The user fills a window robot's tank through a neck in its cover, often with wet fingers. Design the closure, which must not get lost.

Datum: neck axis, z 0 on its rim, mm.

- Neck: bore 19.5, widening to 19.65 at the rim, 7 deep; outside 22.2.
- It stands in a recess whose floor is at z -1.5. The recess is 30 across round the neck.
- On one side a channel 13 wide leads to a 3 mm hole, 20.5 from the axis. The floor there is 2.2 thick, with 20 mm free beneath it.
- On the opposite side is a finger hollow, 19 wide, centred 23.5 from the axis.

It must hold water at up to 1.5 kPa with the robot in any attitude, open and close for years, and swing aside without coming off. Rain and cleaner reach it. 60,000 a year.

Silicone seals by its own squeeze, bends for years and shrugs off water and sun, so plug, strap and tether can be one piece, pressed in a shut mould.

The plug is 20.2 mm across in a bore of 19.5 to 19.65, about 0.3 mm of squeeze a side. It is hollow, so it gives way under a thumb, and its last millimetre tapers to find the neck. A 26 mm disc covers the rim, with raised ribs for wet fingers.

Toward the hollow an 11 mm wide tab turns up at 55 degrees, so a fingertip gets under it. The other way an 11 mm arm lies in the channel and ends in a tail. The tail is 3.1 mm thick where it passes the hole, with a 4.3 mm bead 0.2 mm below the floor. Its thin end reaches 17 mm down, so that 8 mm of it shows beneath the floor when the bead meets the hole. The bead must shrink to half its section there, and soft silicone pushed from above would swell and jam. So the tail is wetted with alcohol and pulled through from beneath until the bead snaps out, before the cover goes on the robot. The cap then swings aside on it.

The part in OpenSCAD (millimetres):

```openscad
// Filler cap.

$fn = 96;

NECK_BORE = 19.5;
NECK_TOP = 62;
NECK_SHOULDER = 56.3;
FILLER_GAP = 2;
CAP_D = 26;
CAP_T = 1.8;
CAP_ARM = 20.5;
CAP_ARM_W = 11;
CAP_TAB_W = 11;
CAP_TAB_L = 7;
CAP_TAB_RISE = 55;
CAP_TAIL = 3;
CAP_TAIL_L = 17;

r = CAP_D / 2;
tail = CAP_TAIL / 2 + 0.05;
under = NECK_SHOULDER + FILLER_GAP - NECK_TOP - 0.2;
rib_h = 0.7;
tab_r = 4;
eps = 0.01;

// A bar from a to b with round ends.
module link(a, b, wide) {
    hull()
        for (p = [a, b])
            translate(p) circle(d = wide);
}

module plate() {
    difference() {
        linear_extrude(CAP_T + rib_h) {
            circle(r);
            link([0, 0], [-CAP_ARM, 0], CAP_ARM_W);
        }
        // a rim and the grip ribs stay
        translate([0, 0, CAP_T])
            linear_extrude(rib_h + eps)
                difference() {
                    union() {
                        circle(r - 2);
                        link([0, 0], [-CAP_ARM, 0], CAP_ARM_W - 4);
                    }
                    for (k = [-4:2])
                        translate([k * 4.6, 0]) square([2.4, CAP_D], center = true);
                }
    }
}

// A tab with a square root at x = 0 and a rounded tip.
module tab_outline() {
    intersection() {
        translate([0, -CAP_TAB_W / 2])
            square([CAP_TAB_L, CAP_TAB_W]);
        offset(r = tab_r) offset(delta = -tab_r)
            square([2 * CAP_TAB_L, CAP_TAB_W], center = true);
    }
}

module tab() {
    translate([r - 2, -CAP_TAB_W / 2, 0])
        cube([2.5, CAP_TAB_W, CAP_T]);
    // the tab is turned up for a finger
    translate([r + 0.5, 0, 0])
        rotate([0, -CAP_TAB_RISE, 0])
            linear_extrude(CAP_T)
                tab_outline();
}

module plug() {
    rotate_extrude()
        polygon([
            [7.7, eps],
            [NECK_BORE / 2 + 0.35, eps],
            [NECK_BORE / 2 + 0.35, -4],
            [NECK_BORE / 2 - 0.5, -5],
            [7.9, -5],
            [7.7, 0]
        ]);
}

module tail_pin() {
    rotate_extrude()
        polygon([
            [0, eps],
            [tail, eps],
            [tail, under],
            [tail + 0.6, under],
            [tail - 0.1, under - 3],
            [tail - 0.5, -CAP_TAIL_L],
            [0, -CAP_TAIL_L]
        ]);
}

union() {
    plate();
    tab();
    plug();
    translate([-CAP_ARM, 0, 0]) tail_pin();
}
```
